An ultrasonic fogger works in a cup that hangs in a tank of disinfectant, and this part closes the cup's lower end. The cup's wall is a PP pipe of 160 mm outside diameter and 4 mm wall. On the pipe's axis stands the fogger, 100 mm across and 0.65 kg, with M4 threads in its underside 25 mm to either side of the middle. Liquid is pumped in by a PP pipe of 14 mm diameter, which must come up between fogger and wall and be held there tightly. The cup passes an opening 176 mm wide when it is lifted out. With the tank empty the part carries the fogger, 65 mm of liquid and a small pump on the lower end of that pipe, 18 N in all. It must not leak noticeably or corrode; 120 a year.

Both pipes are PP, so a PP disc can be hot-air welded to them, with no seal or adhesive standing in disinfectant. It is laser-cut from 5 mm sheet, holes included.

The disc is 168 mm across. That leaves a 4 mm ledge round the 160 mm pipe for the weld, and 4 mm on each side in the 176 mm opening. The feed pipe's hole is 14 mm, a close fit for welding, and lies 57.5 mm from the middle. Its edge then clears the fogger by 0.5 mm and the cup's wall by 11.5 mm. A weld bead does not fit into 0.5 mm, so this pipe is welded all round from below, and the upper face stays flat for the fogger.

Two 4.5 mm holes, 25 mm from the middle, let M4 screws hold the fogger from below. The load is small: 18 N spread over a supported disc of 76 mm radius stresses 5 mm of PP to about 0.3 MPa. The thickness serves the weld more than the strength.

The model, in build123d:

```python
"""Cup floor."""

from build123d import *

def both(x, *ys):
    """Points on the left and on the right, at each y."""
    return [(side * x, y) for side in (-1, 1) for y in ys]


CLEAR = {3: 3.4, 4: 4.5, 5: 5.5, 6: 6.6, 10: 11}  # clearance holes, ISO 273 medium
CUP_FLANGE = 168
CUP_T = 5
FOGGER_SCREWS = both(25, 0)
FEED_AT = (57.5, 0)
FEED_D = 14


def holes(points, d):
    with Locations(*points):
        Circle(d / 2, mode=Mode.SUBTRACT)


with BuildPart() as floor:
    with BuildSketch():
        Circle(CUP_FLANGE / 2)
        holes(FOGGER_SCREWS, CLEAR[4])
        holes([FEED_AT], FEED_D)
    extrude(amount=CUP_T)

result = floor.part
```
